A light spring holds the closing latch of a breaker against a rest position. Please design the stop that sets it.

The latch is a 4 mm hardened steel plate that swings beside a 4 mm steel side plate, 0.4 mm off its inner face. Measured from the latch's pivot, the stop belongs at a point 17.1 mm to the rear and 25.0 mm up. At rest, the latch's straight, nearly upright rear edge passes 2.1 mm ahead of that point. The latch swings 5° away each time the breaker closes and then snaps back. The spring presses it on with only a few newtons.

The stop must not work loose in 8,000 operations, and it is fitted before the side plate goes on, with both faces of the plate in reach. Quantity: 3,000 a year.

A few newtons on a short pin need no strength, only a fixed place. So the stop is a small stepped pin, riveted to the side plate for good, with no thread to loosen.

The working part is 4 mm in diameter. Its 2 mm radius leaves 0.1 mm to the latch's edge as drawn, so the latch comes to rest practically in its nominal place. It stands 6.4 mm out of the plate. The latch occupies 0.4 to 4.4 mm, so its full thickness meets the pin with 2 mm to spare.

Behind the shoulder a 3 mm tail passes through the 4 mm plate and is spun over into a countersink, as a flush head 5 mm across. The shoulder sets the height without measuring.

That shape is headed from wire, with the tail extruded, and wastes almost no metal. C10C is soft enough both for heading and for spinning the tail. Zinc plating finishes it.

The model, in build123d:

```python
"""Latch stop, drawn as riveted; as headed, its tail is straight and about 4.8 long.

The origin is on the pin's axis at the side plate's inner face, not at the latch's pivot; +X points out of the plate, to the latch.
"""

from math import radians, tan
from build123d import *

ADD = Mode.ADD
RIGHT = (1, 0, 0)
UP = (0, 0, 1)
ORIGIN = (0, 0)
RIVET_HEAD = 1
PLATE_T = 4
STUD_D = 4
STUD_L = 6.4


def side(x):
    return Plane.YZ.offset(x)


def pegs(plane, d, depth, *centres, draft=0, mode=ADD):
    """Round features from a plane, along its normal (against it for a negative depth), narrowing by the draft."""
    far = d / 2 - abs(depth) * tan(radians(draft))
    with Locations(*[plane.location * Pos(*c, depth / 2) * Rot(180 * (depth < 0), 0, 0) for c in centres]):
        Cone(d / 2, far, abs(depth), mode=mode) if draft else Cylinder(d / 2, abs(depth), mode=mode)


def rivet_heads(plane, d, way, *centres, mode=ADD):
    """The flush head of a tail that is spun over, or its countersink."""
    pegs(plane, d + 2 * RIVET_HEAD, way * RIVET_HEAD, *centres, draft=45, mode=mode)


def turned(start, *steps, bore=0, edge=0.3, axis=Axis.X):
    """A turned body along an axis from start; each step is (diameter, where it ends). Both ends are chamfered."""
    corners, position = [], start
    for d, end in steps:
        corners += [(position, d / 2), (end, d / 2)]
        position = end
    if edge:
        first, last = corners[0][1], corners[-1][1]
        corners = [(start, first - edge), (start + edge, first), *corners[1:-1], (position - edge, last), (position, last - edge)]
    across = Vector(UP) if axis != Axis.Z else Vector(RIGHT)
    section = Face(Wire.make_polygon([axis.direction * a + across * r for a, r in [(start, bore / 2), *corners, (position, bore / 2)]]))
    revolve(section, axis)


with BuildPart() as stop:
    turned(-PLATE_T, (3, 0), (STUD_D, STUD_L))
    rivet_heads(side(-PLATE_T), 3, 1, ORIGIN)

result = stop.part
```
